A three-phase transformer core has two outer legs, each carrying one coil and joining the upper and lower yokes.

- We need 600 a year, two for each core.
- The core works at 3.75 V a turn and 60 Hz. Its loss should be low, as all heat leaves through resin.
- Datum: the leg's centre. The yokes' inner edges lie 175 mm above and below it; each yoke is 70 mm deep and 132 mm thick.
- Each yoke's end is cut at 45 degrees, from the window's corner to the core's outer corner.
- The yokes are built in 12 packets of 11 mm, shifted alternately 5 mm each way along their length, upper and lower in opposite directions.
- The coil's eye is 78 x 140 mm. An insulating tube, wound tight on the leg, and wedges must fit in it too.
- Either side of the core must take the same part.

Flux sets the section. At 70 x 132 mm with 95% iron the leg has 88 cm², so 3.75 / (4.44 x 60 x 0.0088) = 1.6 T. It leaves 4 mm on each side in the coil's eye for tube and wedges.

The material is grain-oriented steel 0.23 mm thick, sheared into strips with the grain along the leg. It loses least in that direction, so the ends are mitred at 45 degrees and the flux changes direction at the joint. The strip is 350 mm long on the window side and 490 mm outside.

If all the mitres lay in one plane, the flux would have to cross an air gap through the full stack. Twelve packets therefore shift 5 mm up and down in turn, and each bridges its neighbours' joints.

There are no bolt holes: an 11 mm hole would take 16% of the width. The wound tube binds the sheets instead. Turned half round, the leg fits the other side.

The model, in OpenSCAD:

```openscad
// Outer leg.

$fn = 96;

LEG_W = 70;
STACK = 132;
WINDOW_H = 350;
JOINT_LAP = 10;
PACKETS = 12;
CORE_H = WINDOW_H + 2 * LEG_W;

half = LEG_W / 2;
strip = [[half, -CORE_H / 2], [half, CORE_H / 2], [-half, WINDOW_H / 2], [-half, -WINDOW_H / 2]];

// Sheared strips with mitred ends, stacked along z. The packets are shifted to and fro, so that each bridges the joints of its neighbours.
module lamination_stack(outline) {
    for (k = [0 : PACKETS - 1])
        translate([0, (k % 2 == 0 ? 1 : -1) * JOINT_LAP / 2, k * STACK / PACKETS - STACK / 2])
            linear_extrude(height = STACK / PACKETS)
                polygon(outline);
}

lamination_stack(strip);
```
